- Lets a syringe pump notice that its motor has stalled: it turns with the shaft and keeps interrupting a light beam. When the pulses cease, the pump stops.
- One motor turn moves the pusher 0.68 mm. A pulse is wanted at least every 0.1 mm.
- Datum: the free end of the motor's shaft, and its axis.
- Shaft: 5 mm, with a flat 2 mm from the axis. A pulley begins 7.2 mm from the end. The part goes on over the end, after the pulley.
- Sensor: a fork with a 3.8 mm gap, its middle 0.6 mm from the shaft's end. It reaches in to 16.7 mm from the axis; its root is at 25.2 mm.
- The part carries no load but its own inertia, at about 80 rpm. It must not slip or creep along the shaft.
- Inside a vented case, 10 to 40 °C. We need 3,000 a year.

Twelve slots give a pulse every 0.68 / 12 = 0.057 mm of pusher travel. Six would give one every 0.113 mm, which is too few.

The disc is 42 mm across, so its rim reaches 4.3 mm into the fork and stays 4.2 mm clear of the root. The slots are 4.5 mm wide and 5 mm deep, deeper than the fork reaches, so the beam is freed wherever it sits in the fork. At 1.2 mm thick, the disc has 1.3 mm of air on either side.

I mould it in black acetal, which blocks the light and gives a little when pressed on. The D-shaped bore is 0.08 mm tighter than the shaft, so it grips without a screw, and its flat stops it slipping round.

A 9 mm hub lengthens the bore to 6.8 mm and ends 0.4 mm short of the pulley. Its mouth has a 0.4 mm chamfer to start it on the shaft.

The model, in OpenSCAD:

```openscad
// Stall disc. Twelve vanes that pass the sensor; its D-shaped bore is pressed on the motor's shaft, flush with the end
// z = 0 is the middle of the disc's thickness: the shaft's free end lies at z = 0.6, and the motor towards -z

$fn = 192;

DRAFT = 1;
PRESS = 0.08;
DISC_D = 42;
DISC_HUB = 6.2;
SHAFT_D = 5;
SHAFT_FLAT = 2;
VANES = 12;
HALF_T = 0.6;     // half the disc's thickness
CHAMFER = 0.4;
eps = 0.01;

// Half section of the bore, with its lead-in chamfer at the hub's end
module bore_section(inner, outer) {
    polygon([
        [inner, -DISC_HUB - eps],
        [outer + CHAMFER + eps, -DISC_HUB - eps],
        [outer, -DISC_HUB + CHAMFER],
        [outer, HALF_T + eps],
        [inner, HALF_T + eps]
    ]);
}

// D-shaped bore, flat towards +y
module bore() {
    intersection() {
        rotate_extrude()
            bore_section(0, (SHAFT_D - PRESS) / 2);
        rotate([90, 0, 90])
            linear_extrude(4 * SHAFT_D, center = true)
                bore_section(-SHAFT_D, SHAFT_FLAT - PRESS / 2);
    }
}

module vanes() {
    linear_extrude(2 * HALF_T, center = true)
        difference() {
            circle(d = DISC_D);
            for (i = [0 : VANES - 1])
                rotate(15 + i * 360 / VANES)
                    translate([DISC_D / 2, 0])
                        square([10, 4.5], center = true);
        }
}

module hub() {
    translate([0, 0, -DISC_HUB])
        cylinder(h = DISC_HUB, r1 = 4.5 - DISC_HUB * tan(DRAFT), r2 = 4.5);
}

difference() {
    union() {
        vanes();
        hub();
    }
    bore();
}
```
